A drone's satellite antenna stands on a 4 mm steel rod that must fold 90° to one side for transport, and this part, of which 200 are needed a year, joins the rod to its hinge. Heights are from the deck: a 10 mm post with a 4 mm wide slot ends at 15 mm, the slot's floor is at 7 mm, a 2 mm cross pin sits at 11 mm, and the rod's lower end is at 23 mm. A hand nut with 9.5 mm of M8 thread, lying from 18.5 to 28 mm when tight, screws down over the post to lock the mast upright; the 28 g antenna sits about 150 mm above the pin, in rain, spray and rough handling.

The rod's bore sits inside an M8 thread, which leaves a wall of only about 1.2 mm, and the piece lives in the wet. I therefore turn it from stainless 303.

It starts as an 8 mm bar from 7 to 34 mm above the deck. Up to 17.5 mm it is milled to a 3.9 mm tongue for the 4 mm slot; above that the full round carries the thread, so the nut's 18.5 to 28 mm is covered. The rod is glued 11 mm deep into a 4.05 mm bore, since its 0.05 mm of play would not hold it. The pin hole is 2.1 mm, so the tongue turns freely.

The tongue's foot does the stopping. On the folding side its corner is rounded to 4 mm about the pin, so it can turn over the slot's floor. The other corner stays square and blocks any tilt the wrong way. After 90° the tongue's narrow side, still round from the bar, lies on the floor along a line.

The model, in build123d:

```python
"""Mast knuckle."""

from build123d import *

MAST_PIVOT_Z = 11
MAST_PIN_D = 2
MAST_PIN_PLAY = 0.1
MAST_THREAD = 8
MAST_NECK_Z = 17.5
MAST_KNUCKLE_TOP = 34
MAST_TONGUE = 3.9
ROD_BORE = 4.05
ROD_Z = 23
UP = (Align.CENTER, Align.CENTER, Align.MIN)
DOWN = (Align.CENTER, Align.CENTER, Align.MAX)
CUT = Mode.SUBTRACT
PY = (0, 1, 0)


def aim(at, way):
    """A place whose z points along way."""
    return Plane(origin=at, z_dir=way).location


def peg(at, way, d, length, mode=Mode.ADD):
    with Locations(aim(at, way)):
        Cylinder(d / 2, length, align=UP, mode=mode)


def bore(at, way, d, depth):
    peg(at, way, d, depth, CUT)


def spun(*points):
    """Revolves a half section of (radius, z) about Z."""
    with BuildSketch(Plane.XZ) as half:
        with BuildLine():
            Polyline(*points, close=True)
        make_face()
    revolve(half.sketch, Axis.Z)


r = MAST_THREAD / 2
with BuildPart() as knuckle:
    spun((0, MAST_PIVOT_Z - r), (r, MAST_PIVOT_Z - r), (r, MAST_KNUCKLE_TOP - 0.8), (r - 0.8, MAST_KNUCKLE_TOP), (ROD_BORE / 2, MAST_KNUCKLE_TOP), (ROD_BORE / 2, ROD_Z), (0, ROD_Z))
    with Locations(*[(0, s * (r + MAST_TONGUE / 2), MAST_NECK_Z) for s in (-1, 1)]):
        Box(2 * MAST_THREAD, MAST_THREAD, MAST_NECK_Z, align=DOWN, mode=CUT)
    with BuildSketch(Plane.XZ):  # one corner is round, to fold; the square heel stops it upright
        with Locations((0, MAST_PIVOT_Z)):
            Rectangle(MAST_THREAD, MAST_THREAD, align=(Align.MIN, Align.MAX))
            Circle(r, mode=CUT)
    extrude(amount=r, both=True, mode=CUT)
    bore((0, -r, MAST_PIVOT_Z), PY, MAST_PIN_D + MAST_PIN_PLAY, MAST_THREAD)

result = knuckle.part
```
